If a delivery robot loses power, staff take off its rear panel and must unlock the doors by hand. On each side one part reaches forward to two locks and opens both with a single push.

Lengths are from the axis of a 16 mm cross bar that the part meets on its way; heights are from the same axis.
- Two release pins, 2 mm thick, lie 198 mm ahead at heights 0 and 5 mm. Moving each 4 mm away from the other frees the doors; 6.5 mm is their limit. Each springs back with up to 2 N.
- A slot 2.4 mm wide and 15.4 mm high, 189 mm ahead and centred at 2.5 mm, can guide the part.
- A rubber grommet with a 6 mm bore sits in a wall 193 mm behind, at the same height.
- Behind that wall 90 mm are free.
- Under the cross bar lies a deck, whose top is at height -12.5 mm.
- The locks stay open until the part is pulled back.

One flat strip can do everything, so I laser-cut it from 1.9 mm galvanised steel, which slides in the 2.4 mm slot.

The front end is a wedge. Its 2 mm nose enters the 3 mm between the pins and widens to 15 mm, which moves each pin by 7.5 + 1 − 2.5 = 6 mm: past the 4 mm needed, short of the 6.5 mm limit. Behind the ramp the edges run parallel, so the springs cannot push the bar back and the locks stay open.

A long eye surrounds the cross bar and ends the travel after 17 mm in both directions. The shank is 6.5 mm high, a light grip in the grommet that keeps the bar from creeping. Its tail stands 37 mm behind the wall, so about 20 mm is left to pull on after the push. Between grommet and slot the strip would bow only at about 50 N, far above what two 2 N springs ask.

The model, in CadQuery:

```python
"""Release bar. Its eye slides on the cross bar, which ends its travel both ways. Pushed home, the pins stand on its parallel land and stay drawn.
x points forward and z up; the bar is drawn pulled back, with the cross bar's axis at x = 25, z = -2.5."""

import cadquery as cq

STEEL = 1.9
PILLAR_D = 16
MID_TOP = 565
FRONT_POST = (25, 207)
MOTOR_H = 25
LOCK_X, LOCK_SIZE = 223, (16, 15, 30)
RELEASE_H, RELEASE_TAIL, RELEASE_TRAVEL = 6.5, -205, 17  # a bar on each side, pushed from behind the rear panel, wedges the pins of two locks apart
WEDGE_H = 15
WEDGE_L = 14
WEDGE_NOSE = 2
DRIVE_Z = MID_TOP + MOTOR_H / 2
RELEASE_Z = MID_TOP + LOCK_SIZE[2] / 2


def both_sides(points):
    """An outline's upper half, completed by its mirror image."""
    return [*points, *((u, -v) for u, v in points[::-1])]


def corners(x):
    """Selects the edges across the bar's thickness at x."""
    return cq.selectors.BoxSelector((x - 1, -STEEL / 4, -WEDGE_H), (x + 1, STEEL / 4, WEDGE_H))


eye, r, ramp = FRONT_POST[0] - RELEASE_TRAVEL / 2, PILLAR_D / 2, LOCK_X - WEDGE_L
half = [(RELEASE_TAIL, RELEASE_H / 2), (ramp - 18, RELEASE_H / 2), (ramp - 14, WEDGE_H / 2), (ramp, WEDGE_H / 2), (LOCK_X + 1, WEDGE_NOSE / 2)]

bar = cq.Workplane("XZ", origin=(0, STEEL / 2, 0)).polyline(both_sides(half)).close().extrude(STEEL)
bar = bar.edges(corners(ramp)).fillet(3)
bar = bar.edges(corners(RELEASE_TAIL)).fillet(2.5)

eye_plane = cq.Workplane("XZ", origin=(eye, STEEL / 2, DRIVE_Z - RELEASE_Z))
boss = eye_plane.slot2D(RELEASE_TRAVEL + 2 * r + 8, 2 * r + 8).extrude(STEEL)
slot = eye_plane.slot2D(RELEASE_TRAVEL + 2 * r + 0.1, 2 * r + 0.5).extrude(STEEL)

result = bar.union(boss).cut(slot)
```
